Design the front left corner post of a mobile cabinet for battery cells. It joins a base pan to a top pan. Heights are from the ground, "deep" is from the post's front face, "in" from its left face; all in mm.

- Pan floors: 89.2 and 1,218.8, inside fold radius 1.2. Rims wrap the corner at 17.5 inside radius, up to 137 and down to 1,187.
- M6 screws enter both outer faces 28 from the corner, at 100, 129, 1,195 and 1,209.
- Door hinges: on a face 37.25 in; M4 screws 11.7 deep, at 431, 453, 871 and 893.
- Side sheet: 3.2 rivets 28 deep, every 200 from 162 to 1,162.
- Shelves: ST4.2 screws into a rear face 48 deep, 11 in, every 25 from 166 to 1,091.
- A floor channel passes 11 in, up to 109.2.
- Load: up to 525 N down.
- 1,000 a year, indoors.

One strip of 1.5 mm DC01 with three folds provides every face that the pans, door, side sheet and shelves need. Laser cutting and a press brake suit 1,000 a year without dedicated dies; powder coating follows.

Load does not set the thickness: at the lowest screws about 80 mm² of steel remains, and 525 / 80 is under 7 MPa. The shelf screws matter more, as 1.5 mm holds just over one turn of their 1.4 mm pitch. They have 38 holes of 3.3 mm in an 18 mm return.

The corner is rounded to 19 mm outside, more than the rims' 17.5 mm, so the post seats on its flats. Its ends stop 1.2 mm from the pan floors, clear of the fold radii.

The door jamb is 20 mm deep and stops at the rims, where relief slots keep its fold from tearing the front face. Clinch nuts take the M6 and M4 screws, so nobody has to hold a nut inside. The return's lowest 20 mm is cut away, which leaves 1.2 mm above the floor channel.

The part in build123d (millimetres):

```python
"""Left post."""

from build123d import *

HALF_W = 436
CORNER_R = 19
M4_CLINCH = 5.4
M6_CLINCH = 8.7
RIVET_HOLE = 3.5
CASTER_H = 84
PAD_T = 4
BEAM_H = 20
DOOR_W, DOOR_H, DOOR_T, GAP = 395, 1045, 0.8, 2.5
PITCH = 25
JAMB_X, HALF_OPENING = DOOR_W + 1.5 * GAP, DOOR_H / 2 + GAP
RIB_T = 1.5
PAN_T = 1.2
BASE_H = 49
TOP_H = 33
BASE_Z = CASTER_H + PAD_T
MID_Z = BASE_Z + BASE_H + HALF_OPENING
TOP_Z = MID_Z + HALF_OPENING + TOP_H
SCREW_IN, SCREW_EDGE = 28, 8
BASE_ROWS, TOP_ROWS = (12, BASE_H - SCREW_EDGE), (11, TOP_H - SCREW_EDGE)
SCREW_Z = [BASE_Z + h for h in BASE_ROWS] + [TOP_Z - h for h in TOP_ROWS]
POST_T, POST_END = 1.5, 2 * PAN_T
POST_LEG, POST_RETURN, JAMB_D = 48, 18, 20
PILOT_D, PILOT_IN, PILOTS = 3.3, 11, 38  # holes for ST4.2 shelf screws at the 25 pitch of cabinet frames
RIVET_Z = range(-500, 501, 200)
HINGE_Z = 220
EYE_R = 2.6
HINGE_HOLES = (-11, 11)
JAMB_HOLE = 12
PIN_IN = DOOR_T + RIB_T - EYE_R
SHELF_SCREW_H = 21
SEATS = [145 + 10 * PITCH * level for level in range(4)]


def strip(points, t, round_at=None):
    """Section of folded sheet. The metal lies left of the points; inside radii are t, but CORNER_R - t at round_at."""
    with BuildSketch() as section:
        with BuildLine():
            Polyline(*points)
            offset(amount=t, side=Side.LEFT, kind=Kind.INTERSECTION)
        make_face()
        for a, b, c in zip(points, points[1:], points[2:]):
            turns_left = (Vector(b) - Vector(a)).cross(Vector(c) - Vector(b)).Z > 0
            outer = CORNER_R if b == round_at else 2 * t
            near, far = section.vertices().sort_by_distance(Vector(b))[:2]
            for corner, radius in zip((near, far) if turns_left else (far, near), (outer, outer - t)):
                fillet(section.vertices().sort_by_distance(corner)[0], radius)
    return section.sketch


def post(leg, lip, panelled):
    """Round-cornered post, with z from the floor. Each panelled leg has rivet holes, and a return with holes for the shelves."""
    foot, head = BASE_Z + POST_END, TOP_Z - POST_END
    with BuildPart() as cuts:
        with BuildSketch(Plane.YZ):
            with Locations([(SCREW_IN, MID_Z + z) for z in RIVET_Z]):
                Circle(RIVET_HOLE / 2)
            with Locations((POST_LEG - 3 * POST_T, foot)):  # room for the base stiffener
                Rectangle(3 * POST_T, BEAM_H, align=Align.MIN)
        extrude(amount=-POST_RETURN)
        with BuildSketch(Plane.XZ.offset(-POST_LEG)):
            with Locations([(-PILOT_IN, SEATS[0] + SHELF_SCREW_H + PITCH * i) for i in range(PILOTS)]):
                Circle(PILOT_D / 2)
        extrude(amount=POST_T)
    with BuildPart() as p:
        with BuildSketch(Plane.XY.offset(foot)):
            add(strip([(-leg, lip), (-leg, 0), (0, 0), (0, POST_LEG), (-POST_RETURN, POST_LEG)], POST_T, (0, 0)))
        extrude(amount=head - foot)
        with Locations([Plane.XZ * Pos(-SCREW_IN, z) for z in SCREW_Z], [Plane.YZ * Pos(SCREW_IN, z) for z in SCREW_Z]):
            Hole(M6_CLINCH / 2, POST_T)
        add(cuts.part, mode=Mode.SUBTRACT)
        if panelled == 2:
            mirror(cuts.part, Plane((0, 0, 0), z_dir=(1, 1, 0)), mode=Mode.SUBTRACT)
    return p.part


def make_right_post():
    leg = HALF_W - JAMB_X
    with BuildPart() as p:
        add(post(leg, JAMB_D, panelled=1))
        for z, height in ((BASE_Z + POST_END, BASE_H), (TOP_Z - TOP_H, TOP_H)):  # flat ears behind the rims
            with Locations((-leg, 0, z)):
                Box(2 * POST_T, JAMB_D, height - POST_END, align=Align.MIN, mode=Mode.SUBTRACT)
                Box(2 * POST_T, POST_T, height - POST_END, align=Align.MIN)
        with BuildSketch(Plane.XZ):  # bend reliefs
            with Locations((-leg, MID_Z)), GridLocations(0, 2 * HALF_OPENING + POST_T, 1, 2):
                SlotOverall(6 * POST_T, POST_T)
        extrude(amount=-POST_T, mode=Mode.SUBTRACT)
        with BuildSketch(Plane.YZ.offset(-leg)):
            with Locations([(PIN_IN + JAMB_HOLE, MID_Z + s * HINGE_Z + z) for s in (1, -1) for z in HINGE_HOLES]):
                Circle(M4_CLINCH / 2)
        extrude(amount=POST_T, mode=Mode.SUBTRACT)
    return p.part


result = mirror(make_right_post(), Plane.YZ)
```
